Please design the part that holds the whole wing drive of a 12.3 g flapping toy bird. Datum: wing pivot, X right, Y up, Z aft, mm.

| Pin | X, Y | Diameter | Seat face Z | Depth |
|---|---|---|---|---|
| Wing pivot | 0, 0 | 1.4 | 3.35 | 4.3 |
| Cluster gear | -2.27, -13.53 | 1.0 | 6.1 | 3.4 |
| Two cranks | ±6, -20 | 1.0 | 4.2 | 4.3 |

Crank gears, 12.6 across, turn at Z 2.6 to 4.1; the cluster's 12.3 wheel at Z 4.8 to 6.0. The motor, 6 x 15, has its front face at (0, -6.70, 7.5), and its 3.2 pinion points forward. A 1.4 square tail tube starts at (0, -11.3, 7.5). Behind Z 7.5 stands a 2 mm foam body, top edge at Y -12.7.

Each rod pulls 2 N between crank and pivot. For assembly, both cranks must be held mirrored; their gears then have 2.4 mm openings at (±9.1, -20). We need 200,000 a year.

Everything that must stay in line goes into one PA6 moulding, so no assembly error enters the gear centres.

A 0.7 mm plate lies between wheel and motor. About 11 mm wide, it has a second moment of only 0.3 mm⁴. Each crank therefore gets a beam 0.8 thick and 4.2 deep behind the plate, worth over 4 mm⁴. A tie beam in front joins the cranks, passing 0.5 mm under the cluster wheel.

Bosses bring each seat to its face. The seats are blind and 0.05 mm under pin size, so pins press in and bottom.

The motor sits in a 5.95 mm sleeve, 7.5 long. A latch hooks 0.45 mm over its rear rim; springing it strains the nylon about 1.5 x 1.1 x 0.45 / 7.7² = 1.3%. A 3.8 mm window passes the pinion.

A 7 mm deep square socket takes the tube, and two cheeks 2.1 mm apart take the foam. Ears with 1.2 mm holes at (±9.1, -20) accept timing pins. These must be stepped, 1.2 mm in the ear and 2.3 mm in the gear's opening: a plain 1.2 mm pin would let the gear turn 0.6 / 3.1 = 11° either way, more than one 9° tooth.

The part in CadQuery (millimetres):

```python
"""Frame."""

from math import cos, radians, sin, sqrt, tan
import cadquery as cq

DRAFT, BLEND = 0.6, 0.25
MODULE = 0.3
PINION = (8, 0.45, 0.9, 0)  # teeth, profile shift, addendum, thinning for backlash
CLUSTER_WHEEL = (40, -0.45, 0.95, 0.035)
CLUSTER_PINION = (9, 0.45, 0.95, 0)
CRANK_WHEEL = (40, 0, 1, 0.035)
CENTRE_SHIFT = 0.4  # of the second stage, in modules
CRANK_FACE, CLUSTER_FACE, CLUSTER_PINION_FACE = 1.5, 1.2, 2.2
CRANK_HUB_H = 1
CRANK_WINDOW_R = 3.1
PINION_AHEAD = 1.8
PIN_D = 1
PIVOT_PIN_D = 1.4
PIN_HEAD_H = 0.4
GEAR_PIN_L = 7
PIVOT_PIN_L = 11
PIN_PRESS = 0.05
SEAT_FLOOR = 0.7
END_PLAY = 0.1  # at each face
SWEEP_GAP = 0.6  # between a rod and the head of the gear pin that it sweeps over
LEAD_IN = 0.3  # depth of the cone at each mouth and on each pin's point; it is half as wide
CRANK_DROP = 20
ROD_T = 1
ROCKER_HUB_L = 3.2
GLUE_PLAY = 0.1
PLATE_T, BOSS_D, PIVOT_BOSS_D = 0.7, 2.3, 3
CLUSTER_BEARING = 60  # direction from the left crank
FRAME_LOBE_R, FRAME_TOP_R, MOTOR_LOBE_R = 1.7, 1.9, 4.2
BEAM_T, BEAM_H, BEAM_TOP = 0.8, 4.2, (3.2, -7.5)
TIE_BEAM_DROP, TIE_BEAM_GAP = 20.6, 0.3  # it passes under the cluster wheel, behind the crank gears
TIMING_D, TIMING_EAR_R = 1.2, 1.3  # a stepped pin through each crank's outer window and this hole holds the cranks mirrored while they are fitted
FRAME_WINDOW_AT, FRAME_WINDOW_D = (3.1, -16.5), 1.8
SLEEVE_D, SLEEVE_L, SLEEVE_BORE, SHAFT_WINDOW_D = 7.4, 7.5, 5.95, 3.8
LATCH_T, LATCH_W, LATCH_PLAY = 1.1, 2.8, 0.2  # holds the motor in its sleeve
BARB_ROOT_R, BARB_TIP_R, BARB_W, BARB_L, BARB_LAND = 3.2, 2.55, 1.4, 1.8, 0.6
BOOM_W = 1.4
BOOM_DROP = 11.3
BOOM_SOCKET_W, BOOM_SOCKET_L = 2.8, 7
CHEEK_T, CHEEK_L, CHEEK_H = 0.7, 5, 5.5
MOTOR_D = 6
MOTOR_L = 15
MOTOR_SHAFT_L = 4.5
CRANK_HALF = MODULE * CRANK_WHEEL[0] / 2
LEFT_CRANK, RIGHT_CRANK = cq.Vector(-CRANK_HALF, -CRANK_DROP), cq.Vector(CRANK_HALF, -CRANK_DROP)
FIRST_CENTRES = MODULE * (PINION[0] + CLUSTER_WHEEL[0]) / 2
SECOND_CENTRES = MODULE * ((CLUSTER_PINION[0] + CRANK_WHEEL[0]) / 2 + CENTRE_SHIFT)
CLUSTER = LEFT_CRANK + cq.Vector(SECOND_CENTRES * cos(radians(CLUSTER_BEARING)), SECOND_CENTRES * sin(radians(CLUSTER_BEARING)))
MOTOR = cq.Vector(0, CLUSTER.y + sqrt(FIRST_CENTRES**2 - CLUSTER.x**2))
ROCKER_FRONT = -END_PLAY / 2 - ROCKER_HUB_L
LUG_FACE = ROD_T / 2 + END_PLAY
CRANK_BOSS_H = CRANK_HUB_H + PIN_HEAD_H + SWEEP_GAP
GEAR_FRONT = LUG_FACE + CRANK_BOSS_H
WHEEL_FRONT = GEAR_FRONT + CLUSTER_PINION_FACE
PINION_FRONT = WHEEL_FRONT - PINION_AHEAD
PLATE_BACK = PINION_FRONT + MOTOR_SHAFT_L
PLATE_FRONT = PLATE_BACK - PLATE_T
FOAM_T = 2

BACK_LINE = -BOOM_DROP - BOOM_SOCKET_W / 2  # top edge of the body behind the head


def pin_seat(at, z, d, depth):
    """The blind hole for a pin of this diameter, from z up; it ends in the shape of the pin's point."""
    r = (d - PIN_PRESS) / 2
    return (
        cq.Workplane("XZ", origin=(at.x, at.y, z))
        .polyline([
            (0, 0),
            (r + LEAD_IN / 2, 0),
            (r, LEAD_IN),
            (r, depth - LEAD_IN + PIN_PRESS),
            ((d - LEAD_IN) / 2, depth),
            (0, depth),
        ])
        .close()
        .revolve(360, (0, 0), (0, 1))
    )


def boom_seat(depth):
    """The square hole for the boom, from the end of its socket down, with a lead-in."""
    w = BOOM_W + GLUE_PLAY
    return (
        cq.Workplane("XY", origin=(0, -BOOM_DROP, PLATE_BACK + BOOM_SOCKET_L))
        .rect(w + LEAD_IN, w + LEAD_IN)
        .workplane(offset=-LEAD_IN)
        .rect(w, w)
        .workplane(offset=LEAD_IN - depth)
        .rect(w, w)
        .loft(ruled=True)
    )


def cheek(top, bottom):
    """One of two cheeks that take the body from below, with room for glue and a lead-in."""
    inner = (FOAM_T + GLUE_PLAY) / 2
    return (
        cq.Workplane("XY", origin=(0, 0, PLATE_BACK))
        .polyline([
            (inner, top),
            (inner, bottom + 2 * LEAD_IN),
            (inner + LEAD_IN, bottom),
            (inner + CHEEK_T, bottom),
            (inner + CHEEK_T, top),
        ])
        .close()
        .extrude(CHEEK_L, taper=DRAFT)
    )


def beam(start, end, height):
    """A drafted beam on the back of the plate."""
    middle = (start + end) * 0.5
    plane = cq.Plane(origin=(middle.x, middle.y, PLATE_BACK), xDir=end - start, normal=(0, 0, 1))
    return cq.Workplane(plane).rect((end - start).Length, BEAM_T).extrude(height, taper=DRAFT)


def post(at, z, d, height, direction=1):
    """A drafted round from z up, or down with direction -1, d across at its foot."""
    return cq.Solid.makeCone(d / 2, d / 2 - height * tan(radians(DRAFT)), height, cq.Vector(at.x, at.y, z), cq.Vector(0, 0, direction))


LATCH_FACE = PLATE_BACK + MOTOR_L + LATCH_PLAY


def latch_window():
    """The way of the blade that moulds the face of the barb."""
    height = LATCH_FACE - PLATE_FRONT
    draft = height * tan(radians(DRAFT))
    return (
        cq.Workplane("XY", origin=(0, MOTOR.y, PLATE_FRONT))
        .rect(BARB_ROOT_R + draft, BARB_W + 2 * draft, centered=(False, True))
        .workplane(offset=height)
        .rect(BARB_ROOT_R, BARB_W, centered=(False, True))
        .loft()
    )


AXLES = [(cq.Vector(0, 0), PIVOT_PIN_D, PIVOT_BOSS_D, ROCKER_FRONT - END_PLAY, PIVOT_PIN_L, -2 * ROCKER_FRONT),
         (CLUSTER, PIN_D, BOSS_D, GEAR_FRONT - END_PLAY, GEAR_PIN_L, CLUSTER_PINION_FACE + CLUSTER_FACE),
         *[(crank, PIN_D, BOSS_D, GEAR_FRONT - CRANK_HUB_H - END_PLAY, GEAR_PIN_L, CRANK_HUB_H + CRANK_FACE) for crank in (LEFT_CRANK, RIGHT_CRANK)]]
TIMING_X = CRANK_HALF + CRANK_WINDOW_R

lobes = [(cq.Vector(0, 0), FRAME_TOP_R), (MOTOR, MOTOR_LOBE_R), (LEFT_CRANK, FRAME_LOBE_R), (RIGHT_CRANK, FRAME_LOBE_R)]
tops = [cq.Vector(s * BEAM_TOP[0], BEAM_TOP[1]) for s in (-1, 1)]

# plate
side = [
    (FRAME_TOP_R - BLEND, 0),
    (BEAM_TOP[0] + BEAM_T, BEAM_TOP[1]),
    (CRANK_HALF + BEAM_T, -CRANK_DROP),
    (CRANK_HALF, -CRANK_DROP - TIMING_EAR_R),
]
frame = (
    cq.Workplane("XY", origin=(0, 0, PLATE_FRONT))
    .polyline(side[::-1] + [(-x, y) for x, y in side])
    .close()
    .extrude(PLATE_T)
    .moveTo(0, -CRANK_DROP)
    .slot2D(2 * TIMING_X + 2 * TIMING_EAR_R, 2 * TIMING_EAR_R)
    .extrude(PLATE_T)
)
for centre, r in lobes:
    frame = frame.moveTo(centre.x, centre.y).circle(r).extrude(PLATE_T)
frame = (
    frame.pushPoints([(-TIMING_X, -CRANK_DROP), (TIMING_X, -CRANK_DROP)])
    .circle(TIMING_D / 2)
    .cutBlind(PLATE_T)
    .pushPoints([FRAME_WINDOW_AT, (-FRAME_WINDOW_AT[0], FRAME_WINDOW_AT[1])])
    .circle(FRAME_WINDOW_D / 2)
    .cutBlind(PLATE_T)
)

# front bosses and tie beam
for at, _, d, head, _, hub in AXLES:
    frame = frame.union(post(at, PLATE_FRONT, d, PLATE_FRONT - head - hub - 2 * END_PLAY, -1))
reach = PIVOT_BOSS_D / 2 + 0.1
frame = frame.edges(
    cq.selectors.BoxSelector((-reach, -reach, PLATE_FRONT - 0.1), (reach, reach, PLATE_FRONT + 0.1), boundingbox=True)
).fillet(BLEND)
tie_beam = (
    cq.Workplane(cq.Plane(origin=(0, -TIE_BEAM_DROP, PLATE_FRONT), xDir=(1, 0, 0), normal=(0, 0, -1)))
    .rect(2 * CRANK_HALF, BEAM_T)
    .extrude(PLATE_FRONT - GEAR_FRONT - CRANK_FACE - TIE_BEAM_GAP, taper=DRAFT)
)
frame = frame.union(tie_beam)

# back bosses and beams
for at, _, d, head, length, _ in AXLES:
    frame = frame.union(post(at, PLATE_BACK, d, head + length + SEAT_FLOOR - PLATE_BACK))
for start, end in ((LEFT_CRANK, tops[0]), (RIGHT_CRANK, tops[1]), (cq.Vector(0, 0), MOTOR)):
    frame = frame.union(beam(start, end, BEAM_H))
# the cluster's axle leans with the left beam
frame = frame.union(beam(CLUSTER, (LEFT_CRANK + tops[0]) * 0.5, BEAM_H / 2))

# motor sleeve, boom socket and cheeks
frame = frame.union(post(MOTOR, PLATE_BACK, SLEEVE_D, SLEEVE_L))
boom_socket = (
    cq.Workplane("XY", origin=(0, -BOOM_DROP, PLATE_BACK))
    .rect(BOOM_SOCKET_W, BOOM_SOCKET_W)
    .extrude(BOOM_SOCKET_L, taper=DRAFT)
)
right_cheek = cheek(-BOOM_DROP, BACK_LINE - CHEEK_H)
frame = frame.union(boom_socket).union(right_cheek).union(right_cheek.mirror("YZ"))

# holes
for at, d, _, head, length, hub in AXLES:
    frame = frame.cut(pin_seat(at, head + hub + 2 * END_PLAY, d, length - hub - 2 * END_PLAY))
sleeve_bore = (
    cq.Workplane("XZ", origin=(0, MOTOR.y, PLATE_BACK + SLEEVE_L))
    .polyline([
        (0, 0),
        ((SLEEVE_BORE + LEAD_IN) / 2, 0),
        (SLEEVE_BORE / 2, -LEAD_IN),
        (SLEEVE_BORE / 2, -SLEEVE_L),
        (SHAFT_WINDOW_D / 2, -SLEEVE_L),
        (SHAFT_WINDOW_D / 2, -SLEEVE_L - PLATE_T),
        (0, -SLEEVE_L - PLATE_T),
    ])
    .close()
    .revolve(360, (0, 0), (0, 1))
)
frame = frame.cut(sleeve_bore).cut(boom_seat(BOOM_SOCKET_L))

# latch
latch = (
    cq.Workplane("XY", origin=((MOTOR_D + LATCH_T) / 2, MOTOR.y, PLATE_BACK))
    .rect(LATCH_T, LATCH_W)
    .extrude(LATCH_FACE + BARB_L - PLATE_BACK, taper=DRAFT)
)
barb = (
    cq.Workplane("XZ", origin=(0, MOTOR.y, LATCH_FACE))
    .polyline([(BARB_ROOT_R, 0), (BARB_ROOT_R, BARB_L), (BARB_TIP_R, BARB_LAND), (BARB_TIP_R, 0)])
    .close()
    .extrude(BARB_W / 2, both=True)
)
frame = frame.union(latch).union(barb).cut(latch_window())

result = frame
```
